- The outer window of an on-air light, set in the side of a camera's round turntable. Lit, it shows one line of light; unlit, it should look dark and hide what lies behind.
- Datum: the turntable's axis and the slot's mid-height.
- The turntable's outer face has a radius of 44.8 mm. The slot in it is 59 mm long, measured straight across, and 5.2 mm high with round ends. Its floor lies at 43.0 mm radius.
- Light arrives through a slit in that floor, 54 x 2.4 mm.
- A diffusing bar that fills the slit is glued to the window's back.
- It must not stand out past the turntable's face, which turns close to people's hands.
- Sun, wiping, -10 to 40 °C. 20,000 a year.

Smoked PC passes enough of a bright lamp and looks almost black when the lamp is off. It is moulded in a polished tool, so the face needs no further work.

The window is a curved bar, 58.8 x 5.0 mm with round ends, which leaves 0.1 mm all round in the slot. Its back follows the slot's floor at 43.04 mm radius, with 0.04 mm left for adhesive. The rim of the floor round the slit carries the bond, so that glue stays out of the light's way.

The face is crowned from about 44.15 mm radius at its long edges to 44.55 mm in the middle. It so stays 0.25 mm inside the turntable's face at its highest, and a passing hand meets metal first. The thickness runs from 1.1 to 1.5 mm. The gate is on the upper edge and is cut off flush.

The part in build123d (millimetres):

```python
"""Light window. z runs up the turntable's axis, with the slot's mid-height at z = 56.8; the window faces -y."""

from build123d import *

BASE_W = 97.5
TABLE_R = 44.8
SLOT_L, SLOT_H, SLOT_Z, SLOT_DEPTH, WINDOW_SUNK, WINDOW_CROWN = 59, 5.2, 56.8, 1.8, 0.65, 0.4
GLUE = 0.04
PLAY = 0.1


def light_slot(length, height):
    with BuildSketch(Plane.XZ) as slot:
        with Locations((0, SLOT_Z)):
            SlotOverall(length, height)
    return slot.sketch


WINDOW_BACK = TABLE_R - SLOT_DEPTH + GLUE

face, low, high = TABLE_R - WINDOW_SUNK, SLOT_Z - SLOT_H / 2, SLOT_Z + SLOT_H / 2
with BuildPart() as window:
    with BuildSketch(Plane.XZ):
        with BuildLine():
            Polyline((face, low), (WINDOW_BACK, low), (WINDOW_BACK, high), (face, high))
            ThreePointArc((face, low), (face + WINDOW_CROWN, SLOT_Z), (face, high))
        make_face()
    revolve(axis=Axis.Z)
    extrude(light_slot(SLOT_L - 2 * PLAY, SLOT_H - 2 * PLAY), BASE_W, mode=Mode.INTERSECT)

result = window.part
```
